- The motor shaft inside a robot joint, at up to 3,200 rpm and about 10 N m. Positions run rearward from the front bearing's front face.
- Bearings 35 × 47 × 7 at 0 and at 33.8 mm. The front one must take 510 N of thrust both ways, with a 1.5 mm snap ring ahead of it. The rear one is pushed forward by a spring.
- Wave generator: −29.2 to −7.2, bore 34 mm with a flat 16.4 mm from the axis, bonded.
- Shaft seal for 35 mm: −6 to −2.
- Magnet rotor: bore 38.06 mm, 10.8 to 29.8, bonded, slid on from the front.
- Brake disc: 44.1 to 52.8, same bore and flat as the wave generator. Then an encoder hub, bore 33.90 mm, pressed on up to 62.8.
- A 25 mm cable tube turns at another speed inside. A rubber lip on it seals against the shaft's front end.
- 400 needed each year.

Everything is threaded on from the two ends, so the diameters step up toward the middle: 34, 35, 38 and a 41 mm collar. The rotor slides over the front bearing's seat and stops at the collar. The 38 mm steps also form the shoulders for both bearings.

A 28 mm bore leaves 1.5 mm round the cable tube. The wall is then thinnest at the flats, about 2.4 mm. There 10 N m gives only about 3 MPa of shear, so the bore costs no needed strength.

The groove is 1.6 mm wide and 0.55 deep. With the shoulder behind the bearing, it locks the shaft both ways against the thrust. The bearing seats are 0.01 mm oversize for a light press fit. A square step of 0.5 mm at the start of each seat could cut the seal's lip and catch the bearings, so each has a lead-in 0.3 mm deep at 30° to the axis, with its edges polished round. The 0.2 mm that is left of the front step still stops the wave generator. The seal's lip could catch on that and on the end of the flat, so the seal is slid on over a thin sleeve, 34.5 mm outside.

Both ends are 33.94 mm across, which leaves room for adhesive under the bonded parts and 0.04 mm of grip for the encoder hub. A flat 0.6 mm deep on each end keys wave generator and brake disc. The shaft is turned from 42CrMo4 tube, 92 mm long, and the flats are milled. The 35 mm seats are then plunge-ground, because turning leaves a fine spiral that would pump grease past the seal.

The model, in build123d:

```python
"""Large rotor shaft. Hollow; from the front it carries wave generator, seal, snap ring, bearing, rotor, bearing, brake disc and encoder hub.
z = 0 is the joint's output face, and the rear lies toward -z; the front bearing's front face, from which the brief counts, is at z = -106.7."""

import math
from collections import namedtuple
from types import SimpleNamespace as Sizes
from build123d import *

Screws = namedtuple("Screws", "d length count r")
ARM_REAR = Sizes(name="Arm", ball=(35, 47, 7), seal=(45, 4), shaft_bore=28, tube=(25, 20), tube_ball=(25, 32, 4), v_ring=(4, 6), shield=9, brake_r=47, brake=19, brake_hub=9, brake_screws=Screws(3, 25, 3, 42.5), brake_torque=8,
                 rings=(19, 21, 28), pole_pairs=10, wave=(0.5, 1.6), pillar_r=52, pillars=(30, 10), board_r=(58, 58), board_holes=(11, 16), lead_r=51.5, lead=8, strand=4.8, socket=(16, 12, 9), socket_r=42, socket_amps=60, signal_x=14,
                 snap=(1.5, 0.55, 2.3), retainer=(21.5, 32, 3), retainer_screws=Screws(3, 12, 4, 28), hub_grip=0.04, core=3.4, motor_socket=(18, 8, 8), amps=40, wire=2.6, bridge=(-68, -58.6, -20, 15, -24, 7), bridge_screw=45)
BOARD = 1.6
ENCODER_GAP = 3
BEARING_GRIP = 0.01
GLUE_PLAY = 0.06
LEAD_IN = 0.5
SHAFT_FLAT = 0.6
SEAT_LEAD = 0.3  # how deep the lead-in on each 35 mm seat is, at 30 degrees to the axis; its edges are polished round
NIP = 0.2  # the outer rings of a crossed bearing and of a rotor's front bearing stand so far out of their seats, more than their width's tolerance, so that the screws clamp the ring itself
HUB_RISE = 8  # from the rotor shaft's end to the code rings' tracks


def cartridge(**sizes):
    """A joint's sizes, with the depths at which its parts lie."""
    j = Sizes(**sizes)
    bore, outside, width = j.cross
    j.inner_r, j.outer_r = bore / 2, outside / 2
    j.lip_r, j.seal_r = j.inner_r + min(4, j.shoulder), j.outer_r - j.shoulder
    j.clamp_top = j.case_screws.d + 1
    j.cross_end = j.cross_top + width
    j.flange_end = j.cross_end + j.flange
    j.sensor_end = j.cross_end + j.sensor
    j.cup_end = j.sensor_end + j.cup
    j.spline_top = j.cup_end - j.spline
    j.wall_end = j.cup_end + j.wall
    j.stator_top = j.wall_end + j.ledge
    j.stator_end = j.stator_top + j.stator
    j.case_end = j.stator_end + 2
    j.shield_end = j.case_end + j.rear.shield
    j.brake_end = j.shield_end + j.rear.brake
    j.sensor_board = j.shield_end + j.rear.pillars[0]
    j.drive_board = j.sensor_board + BOARD + j.rear.pillars[1]
    j.ring_end = j.sensor_board - ENCODER_GAP
    j.retainer_end = j.wall_end + NIP + j.rear.retainer[2]
    return j


LARGE = cartridge(name="Large", rear=ARM_REAR, gear=45, ratio=160, rated=819, peak=1147, speed=120, watts=1400, torque=6.8, cross=(140, 175, 16), cross_top=14, shoulder=6, flange=6, case_r=98.5, cord=2, mouth=36,
                  case_screws=Screws(5, 40, 18, 93), link_screws=Screws(8, 25, 12, 58), rim_screws=Screws(8, 30, 12, 58), hub_screws=Screws(12, 20, 8, 30), spline_screws=Screws(8, 45, 16, 70), shield_screws=Screws(3, 16, 4, 79),
                  floor=12, pilot_r=40, dowel=5, dowel_r=47, rim_sink=8.5, sensor=12, hub_r=39, rim_r=50, cup_r=57.5, cup=58.5, boss=8, spline_r=77.5, spline=26, wall=13, ledge=2, stator_r=76, stator=24, rotor_r=50, motor_r=82)
PITCH = {3: 0.5, 4: 0.7, 5: 0.8, 6: 1, 8: 1.25, 10: 1.5, 12: 1.75, 16: 2, 22: 1.5}


def shape(points, plane=Plane.XY):
    """A sketch through (x, y) or (x, y, corner radius)."""
    with BuildSketch(plane) as sketch:
        with BuildLine():
            if any(len(p) > 2 for p in points):
                FilletPolyline(*(p[:2] for p in points), radius=[p[2] if len(p) > 2 else 0 for p in points], close=True)
            else:
                Polyline(*points, close=True)
        make_face()
    return sketch.sketch


def broken(outline, size=LEAD_IN):
    """A turned outline (r, z), anticlockwise, with a lead-in on each square outside corner whose two sides are both longer than 2.5 lead-ins."""
    out = []
    for k, point in enumerate(outline):
        here, before, after = Vector(point), Vector(outline[k - 1]), Vector(outline[(k + 1) % len(outline)])
        a, b = here - before, after - here
        if a.normalized().cross(b.normalized()).Z > 0.99 and point[0] > 0 and min(a.length, b.length) > 2.5 * size:
            out += [tuple(here - a.normalized() * size)[:2], tuple(here + b.normalized() * size)[:2]]
        else:
            out.append(point)
    return out


def stepped(outside, inside=()):
    """The outline of a round piece from its steps (r, from depth, to depth), each list from the top down."""
    points = [(r, -t) for r, *ends in outside for t in ends][::-1] + [(r, -t) for r, *ends in inside or [(0, outside[0][1], outside[-1][2])] for t in ends]
    return [p for k, p in enumerate(points) if p != points[k - 1]]


def spin(outline, mode=Mode.ADD, at=Plane.XY):
    revolve(shape(outline, Plane(at.origin, x_dir=at.x_dir, z_dir=-at.y_dir)), Axis(at.origin, at.z_dir), mode=mode)


def slab(x0, x1, y0, y1, z0, z1, mode=Mode.ADD):
    add(Solid.make_box(x1 - x0, y1 - y0, z1 - z0, Plane((x0, y0, z0))), mode=mode)


def pitch_of(holes):
    return holes.fine or PITCH[holes.d]


def drilled(holes):
    """The drill's diameter, and the depth to which it is full."""
    core = {"drill": holes.d, "ream": holes.d - 0.2}.get(holes.kind) or round(holes.d - pitch_of(holes) + 1e-6, 1)
    return core, holes.depth + holes.blind * ({"drill": 0, "ream": 1}[holes.kind] if holes.kind != "tap" else 2 * pitch_of(holes))


def drill(*all_holes):
    """Cuts hole patterns in the piece that is being built."""
    tools = []
    for holes in all_holes:
        r, (core, deep) = holes.d / 2, drilled(holes)
        mouth = [(r, 0)] if not holes.sink else [(holes.sink[0] / 2, 0), (holes.sink[0] / 2, -holes.sink[1]), (r, -holes.sink[1])] if len(holes.sink) > 1 else [(holes.sink[0] / 2, 0), (r, r - holes.sink[0] / 2)]
        tip = [(core / 2, -holes.depth), (core / 2, -deep)] * (holes.kind != "drill") + [(0, -deep - core / 2 / math.tan(math.radians(holes.point / 2)))] if holes.blind else [(0, -holes.depth)]
        side = Face(Wire.make_polygon([(x, 0, z) for x, z in [(0, 0), *mouth, (r, -holes.depth), *tip]]))
        tools += [Solid.revolve(side, 360, Axis.Z).moved(holes.face.location * Pos(*spot)) for spot in holes.spots]
    add(tools, mode=Mode.SUBTRACT, clean=False)


def noted(built, **notes):
    """The piece, with what its drawing notes for the shop: turned outline, holes, seats or stock section."""
    piece = built.part
    piece.notes = Sizes(**{"holes": [], **notes})
    return piece


def turned(outline, *holes, lead_in=LEAD_IN, flats=()):
    """A round piece with its hole patterns, and flats (x, from depth, to depth)."""
    outline = broken(outline, lead_in) if lead_in else outline
    with BuildPart() as part:
        spin(outline)
        for x, start, end in flats:
            slab(x, x + 5, -x, x, -end, -start, Mode.SUBTRACT)
        if holes:
            drill(*holes)
    return noted(part, outline=outline, holes=holes, flats=flats)


def hub_bore(back):
    """The bore's radius in what is bonded on the rotor shaft's two ends."""
    return back.ball[0] / 2 - 0.5


def ball_depths(j):
    """Where the rotor's two ball bearings begin."""
    return j.wall_end + NIP - j.rear.ball[2], j.case_end - 1


j = LARGE

r, (front, rear), (width, deep, _) = j.rear.ball[0] / 2, ball_depths(j), j.rear.snap
hub, seat, start, end, groove, shoulder = hub_bore(j.rear) - GLUE_PLAY / 2, r + BEARING_GRIP / 2, j.spline_top + 3, j.ring_end - HUB_RISE, front - width - 0.1, front + j.rear.ball[2]
lead = SEAT_LEAD / math.tan(math.radians(30))  # the lead-in's length; below, a step with a single depth is its small end
outside = [(hub, start, j.cup_end - 1), (seat - SEAT_LEAD, j.cup_end - 1), (seat, j.cup_end - 1 + lead, groove), (r - deep, groove, front), (seat, front, shoulder), (r + 1.5, shoulder, j.stator_end - 3), (r + 3, j.stator_end - 3, rear - 2), (r + 1.5, rear - 2, rear),
           (seat, rear, j.shield_end - lead), (seat - SEAT_LEAD, j.shield_end), (hub, j.shield_end, end)]

result = turned(stepped(outside, [(j.rear.shaft_bore / 2, start, end)]), lead_in=0.3, flats=[(hub - SHAFT_FLAT, start, j.cup_end - 1), (hub - SHAFT_FLAT, j.shield_end, end)])
```
